One side of a split frame that pans with its servo and carries a tilting camera head on a plain pivot. Datum: tilt axis at the seam; x rearward, y up, z outward.

Other side: meets this one at z = 0. Two 2 x 8 mm screws join them at x = 7.6 and 37.0, y = -19.55, through that side's 3.2 mm spigots, 0.8 high.

Pan servo, shaft down, half in each side: case 22.8 x 12.2 mm centred at x = 22.3; ears 32.3 x 12.2 x 2.5 mm centred at y = -23.45.

Camera head: a ring, bore 4.25 mm, on the tilt axis from z = 17.2 to 19.0. A strap 1.0 mm thick swings with it, just inside the ring's face. Up to z = 12.6 the head needs 14.1 mm radius round the axis, and from there to z = 13.7 it needs 13 mm. Above y = -5 it needs 18 mm all the way to z = 13.7. Beyond 6 mm from the axis it also needs everything ahead of x = 0.5 and everything above y = 6.

A fixed collar below reaches y = -29.5. Loads: 4 N on the pivot; at the ears' ends 5 N along z and 8 N along y. Indoors; 50,000 yearly.

Pivot, ear groove and screw holes all lie along z, so I mould this side in PA6 with a straight pull and no slides.

The cheek is 2 mm thick and ends at z = 16, which leaves 1.2 mm for the 1.0 mm strap. A 4.0 mm pin runs to z = 18.5, 1.3 mm into the ring. A 6.6 mm boss at its root stops 0.15 mm short of the ring and sets the side play. A 1.8 mm core from inside ends at z = 16.9, still within the boss. It leaves 2.4 mm of wall round it, and the pin beyond the boss is solid, 4.0 mm across and 1.45 mm long. The boss is thus thicker than the 2 mm cheek and may sink slightly.

The ear groove is 6.15 mm deep and narrows from 2.68 to 2.55 mm. Draft is thus used up and the ears end with 0.05 mm of play; a 0.3 mm lead-in helps them enter. The screw seats lie 3.4 mm from the seam, so an 8 mm screw reaches 4.6 mm past it. Two 1.2 mm gussets brace the shelf between cradle and cheek, and the cheek has a window.

The model, in build123d:

```python
"""Pin half."""

import math
from build123d import *

DRAFT = 0.6  # degrees, on moulded walls
LEAN = math.tan(math.radians(DRAFT))
TILT_AHEAD, TILT_HEIGHT = 27.7, 40.5
CASE_L = 22.8
CASE_W = 12.2
CASE_NEAR = 6.0  # output axis to the lead's end
CASE_MID = CASE_L / 2 - CASE_NEAR
DECK_Z = 16.0
EAR_L = 32.3
EAR_W = CASE_W
EAR_T = 2.5
SPLINE_TOP = 29.4
HORN_FACE = 1.7
SERVO_H = SPLINE_TOP + HORN_FACE
SEAT_Z = 3.2
PAN_BOTTOM = SEAT_Z + SERVO_H - TILT_HEIGHT  # the inverted pan servo's bottom
CRADLE_L, CRADLE_HALF, CRADLE_FLOOR, CRADLE_TOP, CRADLE_R, YOKE_WALL = 35.6, 9, -26, -16.9, 1.6, 1.6
CRADLE_MID = TILT_AHEAD - CASE_MID
CRADLE_FRONT, CRADLE_REAR = CRADLE_MID - CRADLE_L / 2, CRADLE_MID + CRADLE_L / 2
CHEEK_OUT, CHEEK_T, CHEEK_R, CHEEK_CREASE, CHEEK_SLOPE = 16, 2, 5.2, -14, 38
CHEEK_KNEE = (14.6, 3.4)
SHELF_UNDER = -18.6
SHELF_OUT = CHEEK_OUT - (CHEEK_CREASE - SHELF_UNDER)
WINDOW_FRONT, WINDOW_TOP, WINDOW_FLOOR, WINDOW_KNEE, WINDOW_REAR = 10.1, -3.6, -12.9, 14.7, 24.9
GUSSET_PITCH, GUSSET_W, GUSSET_H = 14.6, 1.2, 3.0
YOKE_SCREWS = [(CRADLE_MID + s * 14.7, -19.55) for s in (-1, 1)]
YOKE_SEAT, YOKE_BORE = 3.4, 3.95  # seat's depth
SPIGOT_D, SPIGOT_L = 3.2, 0.8
SERVO_PLAY, EAR_PLAY, LEAD_IN = 0.15, 0.05, 0.3  # round the pan servo, and at the bottom of its ears' grooves
PIVOT_D = 4.0
PIVOT_END = 18.5
PIVOT_BOSS = 6.6
PLATE_Y = -1.2
PLATE_W = 35.6
STRIP_W = 1.8
LONG_SCREW = (2, 8)
CLEAR = 0.2
BOTTOM = (Align.CENTER, Align.CENTER, Align.MIN)


def polar(radius, degrees):
    return radius * math.cos(math.radians(degrees)), radius * math.sin(math.radians(degrees))


def tangent(point, radius, side):
    """Where a line from the point touches a circle about the origin."""
    return polar(radius, math.degrees(math.atan2(point[1], point[0]) + side * math.acos(radius / math.hypot(*point))))


def level(z):
    return Plane.XY.offset(z)


def yoke_inside():
    """The inner face of a half from seam to cheek, as (height, distance from the seam)."""
    inner = CHEEK_OUT - CHEEK_T
    crease = CHEEK_CREASE + CHEEK_T * math.tan(math.radians(22.5))
    foot = inner - (crease - CRADLE_TOP)
    return [(CRADLE_TOP, 0), (CRADLE_TOP + foot * LEAN, foot), (crease, inner), (2 * CHEEK_R, inner)]


def yoke_half():
    fall = math.tan(math.radians(CHEEK_SLOPE))
    ear_y = PAN_BOTTOM - DECK_Z - EAR_T / 2
    groove = EAR_T + EAR_PLAY + EAR_W * LEAN
    shelf = SHELF_UNDER - (SHELF_OUT - CRADLE_HALF) * LEAN
    with BuildPart() as half:
        with BuildSketch() as outline:
            with BuildLine():
                crown = tangent(CHEEK_KNEE, CHEEK_R, 1)
                Polyline((0, -CHEEK_R), (CRADLE_FRONT, -CHEEK_R), (CRADLE_FRONT, CRADLE_FLOOR), (CRADLE_REAR, CRADLE_FLOOR),
                         (CRADLE_REAR, CHEEK_KNEE[1] - (CRADLE_REAR - CHEEK_KNEE[0]) * fall), CHEEK_KNEE, crown)
                ThreePointArc(crown, (-CHEEK_R, 0), (0, -CHEEK_R))
            make_face()
            fillet([v for v in outline.vertices() if v.Y < CRADLE_FLOOR + 1 or (v.X > 1 and v.Y > CHEEK_CREASE)
                    and abs(v.X - crown[0]) > 1], CRADLE_R)
        extrude(amount=CHEEK_OUT, taper=DRAFT)
        with BuildSketch(level(CHEEK_OUT)) as window:
            Polygon((WINDOW_FRONT, WINDOW_TOP), (WINDOW_FRONT, WINDOW_FLOOR), (WINDOW_REAR, WINDOW_FLOOR),
                    (WINDOW_REAR, WINDOW_TOP - (WINDOW_REAR - WINDOW_KNEE) * fall * 0.9), (WINDOW_KNEE, WINDOW_TOP), align=None)
            fillet(window.vertices(), 1.0)
        extrude(amount=-CHEEK_T, mode=Mode.SUBTRACT)
        chamfer(half.faces().sort_by(Axis.Z)[-1].edges(), 0.25)
        with BuildSketch(Plane.YZ):  # cradle, shelf, slope and cheek in section
            Polygon((CRADLE_FLOOR - 1, 0), *yoke_inside(), (2 * CHEEK_R, CHEEK_OUT + 1), (CHEEK_CREASE + 1, CHEEK_OUT + 1),
                    (SHELF_UNDER, SHELF_OUT), (shelf, CRADLE_HALF), (CRADLE_FLOOR - 1, CRADLE_HALF), align=None)
        extrude(amount=CRADLE_REAR + 1, both=True, mode=Mode.INTERSECT)
        for s in (-1, 1):  # gussets under the shelf
            with BuildSketch(Plane.YZ.offset(CRADLE_MID + s * GUSSET_PITCH / 2)):
                Polygon((SHELF_UNDER - GUSSET_H, CRADLE_HALF), (SHELF_UNDER + 0.2, CRADLE_HALF), (SHELF_UNDER + 0.2, SHELF_OUT), align=None)
            extrude(amount=GUSSET_W / 2, both=True)
        with BuildSketch():  # the servo's way through floor and shelf
            with Locations((CRADLE_MID, (CRADLE_FLOOR + CRADLE_TOP) / 2)):
                Rectangle(CASE_L + 2 * SERVO_PLAY, CRADLE_TOP - CRADLE_FLOOR + 2)
        extrude(amount=CASE_W / 2 + SERVO_PLAY, taper=DRAFT, mode=Mode.SUBTRACT)
        with BuildSketch():  # grooves for its ears
            with Locations((CRADLE_MID, ear_y)):
                Rectangle(EAR_L + 2 * SERVO_PLAY, groove)
        extrude(amount=EAR_W / 2 + EAR_PLAY, taper=DRAFT, mode=Mode.SUBTRACT)
        with BuildSketch():
            with Locations((CRADLE_MID, ear_y)):
                Rectangle(EAR_L + 2 * (SERVO_PLAY + LEAD_IN), groove + 2 * LEAD_IN)
        extrude(amount=2 * LEAD_IN, taper=40, mode=Mode.SUBTRACT)
        with BuildSketch():  # the hollow behind the side wall
            with Locations((CRADLE_MID, ear_y)):
                Rectangle(CASE_L + 2 * SERVO_PLAY, CRADLE_TOP - YOKE_WALL - ear_y, align=(Align.CENTER, Align.MIN))
        extrude(amount=CRADLE_HALF - YOKE_WALL, taper=DRAFT, mode=Mode.SUBTRACT)
    return half.part


with BuildPart() as half:
    add(yoke_half())
    with Locations((0, 0, CHEEK_OUT)):
        Cylinder(PIVOT_BOSS / 2, PLATE_W / 2 - PLATE_Y - STRIP_W - CHEEK_OUT - 0.15, align=BOTTOM)
        Cylinder(PIVOT_D / 2, PIVOT_END - CHEEK_OUT, align=BOTTOM)
    chamfer(half.faces().sort_by(Axis.Z)[-1].edges(), 0.3)
    Cylinder(PIVOT_D / 2 - 1.1, PIVOT_END - YOKE_WALL, align=BOTTOM, mode=Mode.SUBTRACT)  # a core from inside, ending within the boss
    with Locations(*YOKE_SCREWS):
        Cylinder((LONG_SCREW[0] + CLEAR) / 2, YOKE_SEAT, align=BOTTOM, mode=Mode.SUBTRACT)
        Cylinder(SPIGOT_D / 2 + 0.05, SPIGOT_L + 0.1, align=BOTTOM, mode=Mode.SUBTRACT)
    with Locations(*[(x, y, YOKE_SEAT) for x, y in YOKE_SCREWS]):
        Cone(YOKE_BORE / 2, YOKE_BORE / 2 + CHEEK_OUT * LEAN, CHEEK_OUT, align=BOTTOM, mode=Mode.SUBTRACT)

result = half.part
```
